The battery of a small quadcopter is a sealed pack that slides into the tail. You are designing its lid. Datum: middle of the pack's front end, on the tray's rim; y toward the tail, z up, mm.

The tray is ABS, 22 wide, with 1.1 walls and its underside 9 below the rim. Its tail end is open. The cell inside reaches y 42.5 and z -0.7, with its underside at z -7.9, and the pack must never be opened by the user.

The bay is 22.3 wide, with its roof at z 1.2. The body's tail face is at y 42.5 and is 25 wide; the pack should stop against it and close the opening.

A sprung latch, 12 wide, leaves through the tray's open end. Its upper face is at z -8.9 and its tip at y 48. The thumb lifts it by about 1 mm to release, and it must not be able to reach the cell.

The user pulls the pack out with finger and thumb, against a few newtons. 30,000 a year.

A pack that must stay shut calls for a weld, and the tray is ABS, so the lid is moulded in ABS too. Two ridges, 0.5 mm wide and 0.35 mm high, melt into the tray's rim under ultrasound. Lips inside the walls locate the lid while that happens.

The top plate is 1 mm thick, which leaves 0.2 mm under the bay's roof. Its front edge is bevelled and its front corners are cut back, so the pack finds the bay easily.

At the tail, a wall 25 mm wide turns down. It closes the tray's open end, covers the bay's mouth and stops the pack against the body. A notch lets the latch through, and its upper edge stops the lift. The cell lies only 1 mm above the latch, and ends 1.6 mm inside the wall's outer face. With 1.15 mm of lift at the wall, the latch would rise by 0.9 to 1 mm at the cell's end, and might touch it. So the notch's upper edge lies at z -7.9, level with the cell's underside. That leaves 1 mm of lift at the wall and more under the thumb, enough to release. At the cell's end the latch then rises by 0.8 to 0.9 mm, and stops 0.1 to 0.2 mm short of the cell.

Above the latch, a grip 1.6 mm thick reaches to the same y 48. Finger and thumb can then pinch the two together, which unlatches and pulls in one movement. Three ribs, 0.4 mm high, stop the finger from slipping.

The model, in CadQuery:

```python
"""Battery lid. The brief's datum lies at (0, -8.5, 22.4) here; the axes run the same way."""

import math
import cadquery as cq

WALL, DRAFT, PLAY = 1, 1, 0.1  # play is a side
SPINE_X, TAIL_Y = 12.5, 34
LEAD_IN = (1.2, 0.5)  # long and deep, at the bay's mouth and on the pack's nose
PACK_X, PACK_Y, PACK_Z, PACK_WALL = 11, -8.5, (13.4, 22.4), 1.1
LATCH_X = 6
LATCH_TIP = 39.5
GRIP_RIBS, GRIP_RIB = (0.6, 2.1, 3.6), (1, 0.4)  # from the tip of the latch and of the grip over it; width and height
WELD_RIDGE = (0.5, 0.35)  # the energy director's width and height


def lean(height, angle=DRAFT):
    return abs(height) * math.tan(math.radians(angle))


def mirrored(half):
    """A closed outline, anticlockwise, from its right half."""
    return [*half, *[(-u, v) for u, v in reversed(half)]]


def inset(points, by):
    """An anticlockwise outline moved inward."""
    moved = []
    for k, (x, y) in enumerate(points):
        p = cq.Vector(x, y)
        a = (p - cq.Vector(*points[k - 1])).normalized()
        b = (cq.Vector(*points[(k + 1) % len(points)]) - p).normalized()
        step = by / (1 + a.dot(b))
        moved.append((x - (a.y + b.y) * step, y + (a.x + b.x) * step))
    return moved


def tapered(points, z0, z1, angle=DRAFT):
    """A prism with that outline at z0, which narrows toward z1."""
    return (
        cq.Workplane("XY", origin=(0, 0, z0))
        .polyline(points).close()
        .workplane(offset=z1 - z0)
        .polyline(inset(points, lean(z1 - z0, angle))).close()
        .loft(ruled=True)
    )


top = PACK_Z[1] + WALL

# The pack in plan, with its nose's corners cut back
long, deep = LEAD_IN
lid = (
    cq.Workplane("XY", origin=(0, 0, PACK_Z[1]))
    .polyline(mirrored([(PACK_X - 1.5 * deep, PACK_Y), (PACK_X, PACK_Y + 1.5 * long), (PACK_X, TAIL_Y + 0.5)])).close()
    .extrude(WALL)
)

# The lead-in on the nose's edge
nose_bevel = (
    cq.Workplane("YZ")
    .polyline([(PACK_Y - long, top - 2 * deep), (PACK_Y + long, top), (PACK_Y + long, top + 1), (PACK_Y - long, top + 1)]).close()
    .extrude(PACK_X + 1, both=True)
)
lid = lid.cut(nose_bevel)

lid = lid.union(tapered(mirrored([(SPINE_X, TAIL_Y + 0.08), (SPINE_X, TAIL_Y + 1), (SPINE_X - 0.8, TAIL_Y + 1.7)]), top, PACK_Z[0], 0.6))

# lets the latch through; its upper edge, level with the cell's underside, stops the latch short of the cell
lid = lid.cut(
    cq.Workplane("XY", origin=(0, TAIL_Y + 1, PACK_Z[0] - 1))
    .box(2 * LATCH_X + 1, 4, PACK_WALL + 1, centered=(True, True, False))
)

# a finger on this grip and the thumb on the latch under it pinch the pack and draw it out
lid = lid.union(tapered(mirrored([(LATCH_X + 3, TAIL_Y + 1), (LATCH_X, LATCH_TIP)]), top, top - 1.6))
wide, high = GRIP_RIB
grip_rib = (
    cq.Workplane("YZ")
    .polyline([(-wide / 2, 0), (wide / 2, 0), (wide / 4, high), (-wide / 4, high)]).close()
    .extrude(LATCH_X - 0.5, both=True)
)
for d in GRIP_RIBS:
    lid = lid.union(grip_rib.translate((0, LATCH_TIP - d, top)))

# the ridges melt into the tray's rim
(wide, high), x = WELD_RIDGE, PACK_X - PACK_WALL / 2
ridge = (
    cq.Workplane("XZ", origin=(0, PACK_Y + 2, 0))
    .polyline([(x - wide / 2, PACK_Z[1]), (x, PACK_Z[1] - high), (x + wide / 2, PACK_Z[1])]).close()
    .extrude(-(TAIL_Y - 0.5 - (PACK_Y + 2)))
)
lid = lid.union(ridge).union(ridge.mirror("YZ"))

# lips that locate it for the weld
inner = PACK_X - PACK_WALL - PLAY
lip = (
    cq.Workplane("XY")
    .box(PACK_WALL, TAIL_Y - 1, WALL + 0.5, centered=False)
    .translate((inner - PACK_WALL, -1, PACK_Z[1] - 0.6))
)
lid = lid.union(lip).union(lip.mirror("YZ"))

result = lid
```
